A toy robot's shoulder drive lies in a case split at z = 0; this part closes the side z < 0. The arm's 10 mm shaft runs along y at x = 0, with an 8 mm inner end beyond y = −32. It carries a 16 mm clip at y = −7.5 to −6.5, a gear 34.6 mm across at y = −12.5 to −7.5, then a clutch of 11.3 mm radius, a 13.4 mm spring and a 14 mm flange at y = −32 to −30. Pins of 2 mm, parallel to it, carry a 25.7 mm gear at x = −20.8 (y = −30.4 to −27.4) and a 16 mm one at x = −35.8 (from y = −34.6). A motor lies at x = −70 to −45, y = −43 to −23, its flat side at z = 2.5. A switch 3.5 mm thick sits at (12.3, −15.9). Screws pass to the torso at (−14, −40) and (−32.8, −20), where the other half has 4.9 mm rings 1.1 mm high. Overload puts 24 N on the large gear's teeth. Yearly number: 100,000.

The lid has to keep three shafts in line and stop the motor from lifting. I mould it in ABS with 1.5 mm walls that follow the gears as round drums, 0.3 to 0.8 mm clear of their tips. That saves room and stiffens the shell. The core forms all the rooms in one draw.

Pins and shaft lie in half-round seats open at the seam, so the gears are laid in and the lid closes over them. The pins have thickened pads round their seats. The motor lies wholly in the other half, so here it needs only a flat floor. Two 1.2 mm ribs rise 2.5 mm past the seam and meet its flat side.

Four lugs 2.4 mm thick take the screws. Two fasten the case to the torso, and two others, at (−47.8, −49) and (22.4, −16), close it by itself, so that the drive can be tested before it is built in. Recesses of 5.05 mm drop over the rings and locate the halves.

The model, in CadQuery:

```python
"""Shoulder case lid."""

import math
import cadquery as cq

RIB_DRAFT = 0.6
PLAY = 0.2  # end clearance of the large gear, its clip and the shaft's flange
SCREW_CLEAR = 2.9
CASE_EARS, CASE_SCREWS, EAR_THICK = ((-14, -40), (-32.8, -20)), ((-47.8, -49), (22.4, -16)), 2.4  # a shoulder case is fastened by its ears, and closed by its own screws
SHAFT_D = 10
PIN_D = 2
CASE_WALL = 1.5
WORM_LONG = 10
MOTOR_FLAT = 15
MOTOR_LONG = 25
ARM_DOG = (9.5, 6.6, 1.4, 8)
ARM_CLIP = (8, 16, 1)
ARM_GEAR_Y, ARM_GEAR_WIDE, ARM_MID_X, ARM_WORM_X, ARM_WORM_Y, ARM_SPRING_END = -7.5, 5, -20.8, -35.8, -33, -30
HOME_SWITCH = (12.3, -15.9)
WORM_OFFSET, WORM_GAP, WORM_WHEEL_WIDE, WORM_PINION_WIDE, BIG_WHEEL_WIDE = 10, 2.5, 3.2, 4.8, 3
DETECTOR = (8.6, 4.8, 3.5)
DETECTOR_END = 1.7


def slab(x0, x1, y0, y1, z0, z1):
    """A rib or pocket along z: that rectangle at z0, opening by its draft toward z1."""
    wide, high = x1 - x0, y1 - y0
    g = abs(z1 - z0) * math.tan(math.radians(RIB_DRAFT))
    return (
        cq.Workplane("XY", origin=((x0 + x1) / 2, (y0 + y1) / 2, z0))
        .rect(wide, high)
        .workplane(offset=z1 - z0)
        .rect(wide + 2 * g, high + 2 * g)
        .loft(ruled=True)
    )


def rod(x, y0, y1, d):
    """A round bar along y, in the plane of the seam."""
    return cq.Workplane("XZ", origin=(x, y0, 0)).circle(d / 2).extrude(y0 - y1)


MID_GEAR_Y = ARM_WORM_Y + WORM_WHEEL_WIDE / 2 + 1
ARM_CLUTCH_Y = ARM_GEAR_Y - ARM_GEAR_WIDE - ARM_DOG[2] + 0.1


def drum(x, y0, y1, r, wall):
    """The room of a gear below the seam; with a wall, the case round it."""
    y0, y1, r = y0 - wall, y1 + wall, r + wall
    return rod(x, y0 - 1, y1 + 1, 2 * r).intersect(slab(x - r - 1, x + r + 1, y0, y1, -(r + 0.5), 0))


def pocket(x0, x1, y0, y1, deep, wall):
    return slab(x0 - wall, x1 + wall, y0 - wall, y1 + wall, -(deep + wall), 0)


ARM_MOTOR_X = ARM_WORM_X - WORM_LONG / 2 - WORM_GAP - 1.5
ARM_PINS = ((ARM_MID_X, MID_GEAR_Y - 2.6, 28), (ARM_WORM_X, ARM_WORM_Y - WORM_WHEEL_WIDE / 2 - 2, 12))  # x, start, length


def detector_rooms(wall):
    """The pocket of a detector switch, and the way of its terminals."""
    long, deep, thick = DETECTOR
    tail = DETECTOR_END - long
    rooms = [pocket(tail - 0.05, DETECTOR_END + 0.05, -deep - 0.05, 0.05, thick / 2 + 0.05, wall)]
    if not wall:
        rooms.append(pocket(tail - 9, tail + 1, 0.6 - deep, -0.6, 1.1, 0))
    return [room.rotate((0, 0, 0), (0, 0, 1), 90).translate((*HOME_SWITCH, 0)) for room in rooms]


def shoulder_rooms(wall):
    low, tail = ARM_WORM_Y - WORM_WHEEL_WIDE / 2, ARM_MOTOR_X - MOTOR_LONG
    spans = [
        (0, ARM_GEAR_Y - ARM_GEAR_WIDE - 0.4, ARM_GEAR_Y + PLAY, 17.8),
        (0, -10, ARM_GEAR_Y + ARM_CLIP[2] + PLAY, ARM_CLIP[1] / 2 + 0.5),
        (0, ARM_CLUTCH_Y - 4.8, -10, HOME_SWITCH[0] + 0.3),
        (0, ARM_SPRING_END - 2 - PLAY, -10, 7.8),
        (ARM_MID_X, MID_GEAR_Y + 1, ARM_GEAR_Y + 0.2, 5.5),
        (ARM_MID_X, MID_GEAR_Y - 0.2, MID_GEAR_Y + BIG_WHEEL_WIDE + 0.5, 13.6),
        (ARM_WORM_X, low - 0.2, low + WORM_WHEEL_WIDE + WORM_PINION_WIDE + 0.2, 8.3),
    ]
    rooms = [drum(*span, wall) for span in spans] + detector_rooms(wall)
    if wall:
        boxes = [
            (tail - 0.1, ARM_MOTOR_X + 0.05, ARM_WORM_Y - 10.05, ARM_WORM_Y + 10.05),
            (tail - 4.5, tail + 1, ARM_WORM_Y - 7, ARM_WORM_Y + 7),
        ]
        rooms += [pocket(*b, 0.3, wall) for b in boxes]
    return rooms


def shoulder_seats():
    seats = [rod(x, y - 0.15, y + long + 0.15, PIN_D + 0.05) for x, y, long in ARM_PINS]
    return seats + [rod(0, -10, 0, SHAFT_D + 0.2), rod(0, -40, -25, 8.2)]


(ax, ay), (bx, by), (cx, cy), (dx, dy) = *CASE_EARS, *CASE_SCREWS
webs = [
    cq.Workplane("XY")
    .polyline([(ax - 3, ay), (ax + 3, ay), (-6, -30), (-6, -20), (-30, -29), (-28, -34)])
    .close()
    .extrude(-(EAR_THICK - 0.2)),
    cq.Workplane("XY")
    .polyline([(bx, by + 3), (-24, by + 3), (-24, -28), (bx - 5, -28)])
    .close()
    .extrude(-(EAR_THICK - 0.2)),
    cq.Workplane("XY")
    .pushPoints([(cx, cy + 3), (dx - 3, dy)])
    .rect(6, 6)
    .extrude(-(EAR_THICK - 0.2)),
]
pin_beds = [slab(x - 2.3, x + 2.3, y - 1.3, y + long + 1.3, -2.3, 0) for x, y, long in ARM_PINS]

# Lugs for the screws that fasten a case, and for those that close it
spots = [*CASE_EARS, *CASE_SCREWS]
case = cq.Workplane("XY").pushPoints(spots).circle(7.4 / 2).extrude(-EAR_THICK)
for body in shoulder_rooms(CASE_WALL) + webs + pin_beds:
    case = case.union(body)

# A ring on one half locates the other
case = case.cut(cq.Workplane("XY").pushPoints(CASE_EARS).circle(5.05 / 2).extrude(-1.2))
case = case.cut(cq.Workplane("XY").pushPoints(spots).circle(SCREW_CLEAR / 2).extrude(3, both=True))

for room in shoulder_rooms(0) + shoulder_seats():
    case = case.cut(room)

for x in (ARM_MOTOR_X - 5, ARM_MOTOR_X - 20):
    case = case.union(slab(x - 0.6, x + 0.6, ARM_WORM_Y - 6, ARM_WORM_Y + 6, WORM_OFFSET - MOTOR_FLAT / 2, -0.5))

result = case
```
